- Joins one end of a moving bridge beam to its rail block; the same part should serve left and right.
- Datum: middle of the block's top, x along the rail. The block is 27 mm wide, with M3 threads 3.5 mm deep on a 20 mm square.
- The beam is 10 mm thick and upright. Its rear face is at x = 18 and its lower edge at z = 5.5. It has 4.5 mm holes at z = 10.5 and 20.
- A belt bracket or a sensor flag hangs on the inner side by two M3 screws at x = ±4.5, z = 15. The belt pulls with up to 55 N at z = −27.
- The beam must come out square to the rails without a jig.
- 600 a year.

Squareness without a jig means the foot must locate itself on both neighbours. I mill it from 6061 and anodise it. Under one edge a lip, 2 mm deep, lies against the block's side. In front, a ledge reaches 6 mm under the beam and sets its height, so the two M4 screws only clamp.

The body is 36 × 30 × 25 mm. Four M3 × 25 screws run down through it from 3 mm counterbores and enter the block by 3 mm, just short of the thread's end.

The belt's pull acts 42 mm below the side screws: 55 × 42 / 9 = 257 N across each. Friction under the bracket must hold that, so the screws are drawn tight, in threads 8 mm deep. Both sides are tapped, and one part serves left and right. At x = ±4.5 these holes pass between the block's screws with more than 2 mm of metal.

The model, in CadQuery:

```python
"""Bridge foot. Its lip lies against the side of the rail's block, and the beam stands on its ledge."""

import math
import cadquery as cq

BLOCK_WIDE = 27
BLOCK_HOLES = 20
FOOT_LONG, FOOT_WIDE, FOOT_HIGH, FOOT_LIP, FOOT_LEDGE = 36, 30, 25, 2, (6, 5.5)
FOOT_FRONT_HOLES, FOOT_SIDE_HOLES, FOOT_SIDE_Z = (10.5, 20), (-4.5, 4.5), 15


def tan(degrees):
    return math.tan(math.radians(degrees))


PITCH = {2: 0.4, 3: 0.5, 4: 0.7, 5: 0.8, 6: 1, 8: 1.25}
CLEAR = {2: 2.4, 3: 3.4, 4: 4.5, 5: 5.5, 8: 8.5}
COUNTERBORE = {3: 6.5, 4: 8, 5: 10}
DRILL_POINT = 140


def tap(workplane, points, size, depth):
    """Blind tapped holes: the thread, and the core hole that runs on below it."""
    core = (size - PITCH[size]) / 2
    core_depth = depth + 3 * PITCH[size]
    hole = (
        cq.Workplane("XZ")
        .polyline([
            (0, 0),
            (size / 2, 0),
            (size / 2, -depth),
            (core, -depth),
            (core, -core_depth),
            (0, -core_depth - core / tan(DRILL_POINT / 2)),
        ])
        .close()
        .revolve(360, (0, 0), (0, 1))
        .val()
    )
    return workplane.pushPoints(points).eachpoint(lambda loc: hole.moved(loc), True)


end, (ledge_long, ledge_high) = FOOT_LONG / 2, FOOT_LEDGE
foot = (
    cq.Workplane("XZ")
    .polyline([
        (-end, -FOOT_LIP),
        (end + ledge_long, -FOOT_LIP),
        (end + ledge_long, ledge_high),
        (end, ledge_high),
        (end, FOOT_HIGH),
        (-end, FOOT_HIGH),
    ])
    .close()
    .extrude(FOOT_WIDE / 2, both=True)
)
foot = foot.cut(
    cq.Workplane("XY", origin=(0, BLOCK_WIDE / 2 - FOOT_WIDE, -FOOT_LIP))
    .box(2 * FOOT_LONG, FOOT_WIDE, FOOT_LIP, centered=(True, False, False))
)
foot = (
    foot.faces(">Z")
    .workplane(origin=(0, 0, FOOT_HIGH))
    .rarray(BLOCK_HOLES, BLOCK_HOLES, 2, 2)
    .cboreHole(CLEAR[3], COUNTERBORE[3], 3, FOOT_HIGH)  # MGN12H block
)

front = cq.Workplane("YZ", origin=(end, 0, 0))
right = cq.Workplane("XZ", origin=(0, -FOOT_WIDE / 2, 0))
left = cq.Workplane("ZX", origin=(0, FOOT_WIDE / 2, 0))
foot = (
    foot.cut(tap(front, [(0, z) for z in FOOT_FRONT_HOLES], 4, 8))
    .cut(tap(right, [(x, FOOT_SIDE_Z) for x in FOOT_SIDE_HOLES], 3, 8))
    .cut(tap(left, [(FOOT_SIDE_Z, x) for x in FOOT_SIDE_HOLES], 3, 8))
)

result = foot
```
